The push tube is the moving rod of a 150 mm actuator. Take its rear end as z = 0, z forward.

At the rear it screws into a flange with an M24 x 1 thread 8 deep, followed by a 25 mm pilot, 2 deep; the pilot's floor lies at z = 7.5 and the flange's face at z = 9.5. At the front it receives a plug with an M20 x 1.5 stud, 14 long, and a collar as wide as the tube.

It slides in a PTFE-lined bush, 25 bore, and under a rubber wiper. Retracted, the wiper's lip is at z = 190.3, and the seam with the plug must stay outside it. Inside, a 16 mm screw turns, with a plastic guide 17.7 across that reaches z = 169.5 at most.

It pushes and pulls 1,600 N at up to 40 mm/s, in dust and splashes. One per unit, 500 a year.

The wiper settles the length: 192.5 puts the front seam 2.2 mm outside the lip when retracted.

An 18 mm bore clears the screw and lets the plastic guide run with 0.3 play. The outside is 24.9 in the 25 mm bush. The wall of 3.45 is then more than the thrust needs. The weakest section is the relief behind the rear thread, 22.5 over 18, or 143 mm², and 1,600 / 143 = 11 MPa.

The front thread is 17 deep for the 14 mm stud, so the plug draws up to its collar. Its drilled hole ends at z = 171.5, beyond the guide's reach. The rear thread stops at a shoulder, which seats in the flange's pilot and sets the tube straight.

I choose C45, turned with both threads cut in a collet. Then the outside is ground and hard chromed, for the bush, the wiper and the damp.

The part in CadQuery (millimetres):

```python
"""Push tube. M24 x 1 into the flange at z = 0; M20 x 1.5 for the plug at the far end. Both are drawn up to their shoulders with thread locker.

Short as they are, each thread bears more than the neck behind it."""

import cadquery as cq

LEAD_IN = 0.5
ROD_D, ROD_PLAY, TUBE_BORE, TUBE_L = 25, 0.1, 18, 192.5  # of the play, the chrome takes 0.04
TUBE_THREAD_D = 24
TUBE_PITCH = 1
TUBE_THREAD_L = 7.5
PLUG_THREAD_D = 20
PLUG_PITCH = 1.5
RELIEF, TUBE_TAP_L, TUBE_CORE_L = {1: (1.6, 0.75), 1.5: (2.5, 1.1)}, 17, 21  # a thread's relief by its pitch: width, depth


def half_section(points):
    """The half section of a round piece, from (diameter, z) points."""
    return cq.Workplane("XZ").polyline([(d / 2, z) for d, z in points]).close()


def stud_points(d, pitch, length):
    """A fine male thread from its tip at z = 0, with a relief at the shoulder."""
    width, depth = RELIEF[pitch]
    root = d - 2 * depth
    return [(root, 0), (d, depth), (d, length - width), (root, length - width), (root, length)]


d = ROD_D - ROD_PLAY
outside = [*stud_points(TUBE_THREAD_D, TUBE_PITCH, TUBE_THREAD_L), (d, TUBE_THREAD_L), (d, TUBE_L - LEAD_IN), (d - 2 * LEAD_IN, TUBE_L)]
thread_end, core_end, core = TUBE_L - TUBE_TAP_L, TUBE_L - TUBE_CORE_L, PLUG_THREAD_D - PLUG_PITCH
inside = [(PLUG_THREAD_D + 2 * LEAD_IN, TUBE_L), (PLUG_THREAD_D, TUBE_L - LEAD_IN), (PLUG_THREAD_D, thread_end),
          (core, thread_end), (core, core_end), (TUBE_BORE, core_end), (TUBE_BORE, LEAD_IN), (TUBE_BORE + 2 * LEAD_IN, 0)]
tube = half_section(outside + inside).revolve(360, (0, 0, 0), (0, 1, 0))

result = tube
```
